Inside an ion source's cylindrical shell, one carrier holds two filament terminals and two guide pins just below a removable module.

Positions are radius and angle about the shell's axis.
- Shell bore: 88 mm.
- Support: two M4 threaded rods at 37.5 mm, 22.5 and 202.5 degrees, with nuts from both sides.
- Terminals at 37.5 mm, -22.5 and 157.5 degrees. Their ceramic bushes have oblong necks 4.8 x 6.6 mm, 2.6 mm deep, long axis along 90 degrees, and must not turn.
- Guide pins at 38.5 mm, 40 degrees, and 34 mm, 220 degrees. Their tails are 4.04 mm in diameter and 3 mm long, for pressing in.
- Two 7 mm screw heads at 32.5 mm, 0 and 180 degrees, pass vertically with the module.
- Everything within 27 mm of the axis stays open.
- Must not carry magnetic flux. Up to 570 °C, vacuum.
- 150 a year.

Everything it carries lies in one plane, so a flat ring will do. 304 stainless is nonmagnetic and stands 570 °C. Laser cutting gives the odd-shaped holes without tools.

The ring is 87 mm outside, 0.5 mm clear of the shell all round. Its 58 mm bore leaves 2 mm round the open centre. At 3 mm thick it takes the full length of the pins' tails and is deeper than the bushes' 2.6 mm keys.

Oblong holes of 5 x 6.8 mm key the bushes with 0.2 mm play, so terminal nuts can be tightened without the bushes spinning. A slot 9 mm wide across the bore lets the 7 mm screw heads through with 1 mm each side.

The pin seats are reamed to 4 mm after cutting, because a laser edge is too rough for a 0.04 mm press fit. The rods pass plain 4.5 mm holes.

The part in CadQuery (millimetres):

```python
"""Large ring."""

from math import cos, radians, sin
import cadquery as cq

CLEAR = {3: 3.4, 4: 4.5, 5: 5.5}
ROD_R, KNOB_ANGLES, POST_ANGLES = 37.5, (22.5, 202.5), (-22.5, 157.5)
RING_T = 3
LARGE_D = 87
LARGE_BORE = 58
GUIDE_ANGLE = 40
GUIDE_RADII = (38.5, -34)
GUIDE_SEAT = 4
BUSH_HOLE = 5
KEY_STRETCH = 1.8
HEAD_ROOM = 9
EAR_R = 32.5


def polar(r, angle):
    a = radians(angle)
    return r * cos(a), r * sin(a)


def around(r, angles):
    return [polar(r, angle) for angle in angles]


KNOB_AT, POST_AT = around(ROD_R, KNOB_ANGLES), around(ROD_R, POST_ANGLES)
GUIDE_AT = [polar(r, GUIDE_ANGLE) for r in GUIDE_RADII]

ring = (
    cq.Workplane("XY")
    .circle(LARGE_D / 2)
    .circle(LARGE_BORE / 2)
    .extrude(RING_T)
    .faces(">Z")
    .workplane(origin=(0, 0, 0))
    .slot2D(2 * EAR_R + HEAD_ROOM, HEAD_ROOM)  # the module's screw heads pass
    .cutThruAll()
    .pushPoints(KNOB_AT)
    .hole(CLEAR[4])
    .pushPoints(GUIDE_AT)
    .hole(GUIDE_SEAT)
    # Oblong holes for the terminals' bushes
    .pushPoints(POST_AT)
    .slot2D(KEY_STRETCH + BUSH_HOLE, BUSH_HOLE, 90)
    .cutThruAll()
)

result = ring
```
